On top of the exhibit's tower sits a dummy hatch that never opens. Its hinge should still look like one. This part stands off the tower's front and holds the lower hinge bar.

Datum: the tower's axis, and the bar's centre for height.
- Tower wall: aluminium, 345 mm outside radius.
- Bar: 16 mm diameter, crosswise, 373 mm ahead of the axis. It is pushed in from the side and must show from the front.
- Two hinge straps stand on the bar, with their inner faces at ±132 mm, and are joined to this part there.
- A rim round the tower starts 22 mm above the bar's centre. A window collar ends 35 mm below it.

The load is bar and straps, about 1 kg. Painted, indoors, out of visitors' reach. One a year.

With a kilogram to carry, looks and fit decide. I fold a U from 4 mm 5052 sheet: two legs reach back to the tower and a web joins them in front. The legs' outer faces are 264 mm apart, flat against both straps for welding.

Between rim and collar there are 57 mm. The part takes 51, from 33 mm below the bar's centre to 18 mm above it. Each leg has a 16.3 mm hole, so the bar slides in with 0.15 mm of room all round. The web is only 25 mm high and stops 8 mm below the bar's centre, level with its underside, so the bar shows from the front.

The legs are cut square. Their inner edges touch the round wall and the outer edges stand 1.6 mm off, a gap the weld fills. A laser and two bends make it, with no fixture beyond the press brake.

CAD program (FreeCAD, mm):

```python
"""Hinge bracket. The tower's axis is at x = 0, y = 950, and ahead is -y; z = 0 is the part's foot, 33 below the bar's centre."""

import math
import FreeCAD as App
import Part
from FreeCAD import Vector

TOWER_Y = 950
TOWER_R = 345
TOWER_TOP = 1910
TOWER_RIM = 20
HINGE_X = 132
HINGE_Y = 565
HINGE_BARS = (1868, 1965)
HINGE_BAR_D = 16
HINGE_FOOT = 1835
PX = Vector(1, 0, 0)


def block(x0, x1, y0, y1, z0, z1, r=0):
    """A box between two corners, its upright edges at y0 rounded by r."""
    box = Part.makeBox(x1 - x0, y1 - y0, z1 - z0, Vector(x0, y0, z0))
    if not r:
        return box
    middle = (z0 + z1) / 2
    edges = [e for e in box.Edges
             if abs(e.CenterOfMass.y - y0) < 1e-6 and abs(e.CenterOfMass.z - middle) < 1e-6]
    return box.makeFillet(r, edges)


HINGE_LEG = TOWER_Y - math.sqrt(TOWER_R ** 2 - (HINGE_X - 4) ** 2)
height = TOWER_TOP - TOWER_RIM - 4 - HINGE_FOOT
bar_z = HINGE_BARS[0] - HINGE_FOOT

outside = block(-HINGE_X, HINGE_X, HINGE_Y - 20, HINGE_LEG, 0, height, 9)
inside = block(-HINGE_X + 4, HINGE_X - 4, HINGE_Y - 16, HINGE_LEG + 10, -1, height + 1, 5)

p = outside.cut(inside)
p = p.cut(block(-HINGE_X - 1, HINGE_X + 1, 0, HINGE_Y - 9, bar_z - 8, 100))
p = p.cut(Part.makeCylinder((HINGE_BAR_D + 0.3) / 2, 2 * HINGE_X, Vector(-HINGE_X, HINGE_Y + 12, bar_z), PX))

result = p.removeSplitter()
Part.show(result)
```
